This bracket hangs a folded sheet shovel on its two pivot pins. Datum is the pivot axis at mid-width; "up" runs along the shovel's root plate and "out" is square to it, away from the soil.

The pins are 10 mm across. They reach in to 35 mm from the middle, and each has a flat 4 mm out from the axis with an M4 thread at ±41 mm. The bearing flanges leave 104.6 mm between them.

The shovel is 100 mm wide. The outer face of its root plate lies 8 mm out and starts 18 mm up, with 4.5 mm holes at ±23 mm, 32 mm up. Its sides have 3.4 mm holes 68 mm up and 4 mm in.

Digging loads each pin with 280 N, and the servo adds 2.7 N m through one pin. Abrasive sand. One a year.

The shovel's thin sheet should not bear on the pins itself, so a stronger saddle goes round it: 2 mm 5052-H32, cut and folded twice, with holes drilled in a jig. This alloy folds without cracking at a 2 mm inner radius.

It is 104 mm wide outside, which leaves 0.3 mm to each bearing flange, and 100 mm inside, so it fits over the shovel. The web's inner face lies 8 mm out and rests on the root plate, held by two M4 screws.

The cheeks carry the 10 mm pivot holes. There 280 N press with 280/(10 × 2) = 14 MPa. Two more M4 screws pass through the web into the pins' flats, over spacers, so that the servo's torque does not rely on friction in the holes.

The cheeks run on as ears to 76 mm up, and one screw each side ties them to the shovel's sides.

CAD program (build123d, mm):

```python
"""Yoke."""

import math
from functools import cache
from build123d import *

def sin(degrees):
    return math.sin(math.radians(degrees))


def cos(degrees):
    return math.cos(math.radians(degrees))


def toward(start, length, degrees):
    """The point that lies so far from start, in that direction."""
    return (start[0] + length * cos(degrees), start[1] + length * sin(degrees))


SIDES = (-1, 1)  # the two sides of mid-width, along x
CLEAR = {3: 3.4, 4: 4.5, 5: 5.5, 6: 6.6}  # clearance holes, ISO 273
SHOVEL_W = 100
SHOVEL_OFFSET = 8
YOKE_T, YOKE_START, YOKE_END, SHOVEL_SCREWS = 2, -13, 47, [(-23, 32), (23, 32)]
EAR_END = 76
EAR_SCREW = (68, -4)
PIVOT_D = 10
PIVOT_SCREW_X = 41
X = Vector(1, 0, 0)
Y = Vector(0, 1, 0)


def facing(origin, normal, x_dir=None):
    """A place whose z points along normal."""
    return Plane(origin=origin, x_dir=x_dir, z_dir=normal).location


def outline(corners, plane=Plane.XY):
    """A polygon; a third number rounds that corner."""
    with BuildSketch(plane) as sketch:
        Polygon(*[corner[:2] for corner in corners], align=None)
        for corner in corners:
            if len(corner) > 2:
                fillet(sketch.vertices().sort_by_distance((*corner[:2], 0))[0], corner[2])
    return sketch.sketch


def folded(corners, thickness, radius, plane=Plane.XY):
    """The section of a bent sheet. The corners are those of one face, and the sheet lies to their left."""
    headings = [math.degrees(math.atan2(b[1] - a[1], b[0] - a[0])) for a, b in zip(corners, corners[1:])]
    near, far = [corners[0]], [toward(corners[0], thickness, headings[0] + 90)]
    for corner, before, after in zip(corners[1:], headings, headings[1:]):
        turn = (after - before + 180) % 360 - 180
        near.append((*corner, radius + thickness * (turn > 0)))
        far.append((*toward(corner, thickness / cos(turn / 2), before + turn / 2 + 90), radius + thickness * (turn < 0)))
    return outline([*near, corners[-1], toward(corners[-1], thickness, headings[-1] + 90), *reversed(far)], plane)


STOP_FACE = SHOVEL_OFFSET + YOKE_T
EAR_SCREWS = [facing((side * (SHOVEL_W / 2 + YOKE_T), *EAR_SCREW), side * X) for side in SIDES]


@cache
def make_yoke():
    """y runs up the shovel's root, z out of its back."""
    x, deep = SHOVEL_W / 2 + YOKE_T, -22
    with BuildPart() as yoke:
        extrude(folded([(x, deep), (x, STOP_FACE), (-x, STOP_FACE), (-x, deep)], YOKE_T, YOKE_T, Plane.XZ.offset(-YOKE_START)), amount=YOKE_START - EAR_END)
        extrude(outline([(YOKE_START, STOP_FACE + 1), (YOKE_START, -12, 9), (YOKE_END - 12, deep + 0.5, 5), (EAR_END, -11, 5), (EAR_END, 3, 5),
                         (YOKE_END, 3, 1.5), (YOKE_END, STOP_FACE + 1)], Plane.YZ),
                amount=x + 1, both=True, mode=Mode.INTERSECT)
        with Locations(facing((0, 0, 0), X, Y)):
            Hole(PIVOT_D / 2)
        with Locations(*SHOVEL_SCREWS, *[(side * PIVOT_SCREW_X, 0) for side in SIDES]):
            Hole(CLEAR[4] / 2)
        with Locations(EAR_SCREWS[0]):
            Hole(CLEAR[3] / 2)
    return yoke.part


result = make_yoke()
```
